The engine guard of a forestry crawler needs a cross member over the machine's width. It holds the rear edge of a removable hood and several small units. 20 are built a year.

Datum: the middle between two waist rails, at the height of their axes.

- The rails are 35 mm tubes that run fore and aft, 420 mm to each side. The hoop stands on them.
- Two braces meet it 258 mm above the datum, 30 mm to each side.
- At that height it also takes hood tabs at 135 mm and hangers, 60 mm wide, centred at 165 mm to each side.
- A filler bracket sits against the inside of the left leg, from 14 to 70 mm up.
- Hood and units weigh about 10 kg.
- Branches should slide off the shoulders; 1 kN at any place.

A plain portal with square corners would catch branches. I give the hoop sloping shoulders with four equal 45 degree bends, so the bender keeps one setting.

The tube is S235, 35 × 3 mm, bent to a radius of 60 mm. Taken as a simple beam over the 840 mm between the rails, 1 kN gives 210 Nm, and 210 Nm / 2,225 mm³ = 94 MPa. The 10 kg of hood and units hardly counts.

The legs rise straight to about 83 mm, which leaves the filler bracket a straight seat. The shoulders then run in to a level top at 258 mm. The top is straight to about 245 mm on each side, so braces, tabs and hangers all meet straight tube.

Both ends are notched to the round of the waist rails, so they sit astride them and can be welded all round.

The model, in FreeCAD:

```python
"""Middle hoop. z is measured from the ground: the brief's datum lies at (0, 0, 1020)."""

import math
import FreeCAD as App
import Part
from FreeCAD import Vector

SIDES = (1, -1)  # right, left
TUBE_D, TUBE_WALL, TUBE_BEND_R, COPE_END = 35, 3, 60, 8
CAGE_X = 420
HOOP_HALF = [(CAGE_X, 1128), (270, 1278)]
WAIST_Z = 1020


def both(half):
    """A line across the machine from its right half: right end first."""
    return [*half, *[(-p[0], *p[1:]) for p in half[::-1]]]


def bent_path(points, radius):
    """A wire of straight lines through points, with an arc at each bend."""
    edges = []
    start = points[0]
    for before, corner, after in zip(points, points[1:], points[2:]):
        back = (corner - before).normalize()
        ahead = (after - corner).normalize()
        half_angle = back.getAngle(ahead) / 2
        setback = radius * math.tan(half_angle)
        arc_start = corner - back * setback
        arc_end = corner + ahead * setback
        inward = (ahead - back).normalize()
        arc_middle = corner + inward * (radius / math.cos(half_angle) - radius)
        edges.append(Part.LineSegment(start, arc_start).toShape())
        edges.append(Part.Arc(arc_start, arc_middle, arc_end).toShape())
        start = arc_end
    edges.append(Part.LineSegment(start, points[-1]).toShape())
    return Part.Wire(edges)


def bent_tube(points, copes=(), d=TUBE_D, wall=TUBE_WALL, radius=TUBE_BEND_R):
    """A tube bent through points; copes: (point, direction) of the tubes that its ends are notched for."""
    path = bent_path(points, radius)
    outer, inner = [
        path.makePipeShell([Part.Wire(Part.makeCircle(r, points[0], points[1] - points[0]))], True, False)
        for r in (d / 2, d / 2 - wall)
    ]
    tube = outer.cut(inner)
    for point, way in copes:
        tube = tube.cut(Part.makeCylinder(TUBE_D / 2, 2 * d, point + way * d, way * -1))
    return tube.removeSplitter()


ALONG_Y = Vector(0, 1, 0)


def hoop(half, foot):
    points = [Vector(x, 0, z) for x, z in both([(CAGE_X, foot + COPE_END), *half])]
    return points, [(Vector(side * CAGE_X, 0, foot), ALONG_Y) for side in SIDES]


result = bent_tube(*hoop(HOOP_HALF, WAIST_Z))
Part.show(result)
```
